Please design the fixed part of a padlock hasp. It sits on top of a chest lid at the middle of the front edge and holds the pin on which the hasp's tongue swings.

From the lid's top front edge, the pin's axis is 8 mm forward and 4.25 mm up. The pin is a slotted spring pin, 4.5 mm nominal and 26 mm long. It must be squeezed in a 4.5 mm bore, because its friction keeps a raised tongue from dropping shut on a child. The tongue has a knuckle at each end of the pin, with 13.6 mm between them.

Two 3.5 mm raised countersunk screws enter the lid 16 mm behind the edge, 14 mm apart. The tongue folds right back over the plate, so heads must lie low. The lid's edge is rounded to 2 mm. If someone pulls at the locked lid, the tongue drags the pin down with 200 N. Indoor use, 600 a year.

Pulling at the locked lid bends this plate over the lid's edge. The weakest place is the neck where the 12 mm knuckle joins the plate, 5 mm from the pin: 200 × 5 over a section of 8 mm³ gives about 125 MPa in 2 mm sheet. S355 carries that well.

The plate is laser cut and curled to a 4.5 mm bore. Its knuckle has 0.8 mm of play on each side between the tongue's. The bore is plugged during powder coating, as a layer of paint would make the pin's grip uncertain.

Behind the knuckle the plate is 26 mm wide and reaches 31 mm onto the lid. The screws lie 14 mm behind the point where it pivots and the pin 10 mm ahead, so each screw is pulled with only 200 × 10 / 14 / 2 = 71 N. Their holes are countersunk to 7 mm, which keeps the heads low under the folded tongue.

The model, in CadQuery:

```python
"""Hasp plate.

The origin is on the pin's axis, at the middle of the knuckle. z is up and the plate runs back over the lid
toward -y, so the lid's top front edge lies at y = -8, z = -4.25.
"""

import cadquery as cq

CLEAR_D = 4.5
SHEET, STRAP_W = 2, 26
HALF = STRAP_W / 2
PIN_D = 4  # only a step toward the bore: the spring pin itself is 4.5 mm nominal
BORE_R = PIN_D / 2 + 0.25  # a 4.5 mm bore, kept free of paint, that squeezes the spring pin
KNUCKLE_R, CURL = BORE_R + SHEET, 295
KNUCKLE_W, KNUCKLE_GAP = 12, 0.8  # the middle knuckle and the play beside it
SHOULDER = KNUCKLE_R + KNUCKLE_GAP
PLATE_L, CORNER_R = 39, 3
HASP_SCREWS = [(x, -24) for x in (-7, 7)]
FLUSH_D = 7

# The flat plate, with a tongue that runs into the middle knuckle
plate = (
    cq.Workplane("XY", origin=(0, 0, -KNUCKLE_R))
    .polyline(
        [
            (-HALF, -PLATE_L),
            (HALF, -PLATE_L),
            (HALF, -SHOULDER),
            (KNUCKLE_W / 2, -SHOULDER),
            (KNUCKLE_W / 2, 0),
            (-KNUCKLE_W / 2, 0),
            (-KNUCKLE_W / 2, -SHOULDER),
            (-HALF, -SHOULDER),
        ]
    )
    .close()
    .extrude(SHEET)
    .edges("|Z and <Y")
    .fillet(CORNER_R)
    .faces(">Z")
    .workplane(origin=(0, 0, 0))
    .pushPoints(HASP_SCREWS)
    .cskHole(CLEAR_D, FLUSH_D, 90)
)

# The middle knuckle, curled round the pin
knuckle = (
    cq.Workplane("XZ")
    .moveTo(0, -BORE_R - SHEET / 2)
    .rect(KNUCKLE_W, SHEET)
    .revolve(CURL, (0, 0, 0), (1, 0, 0))
)

result = plate.union(knuckle)
```
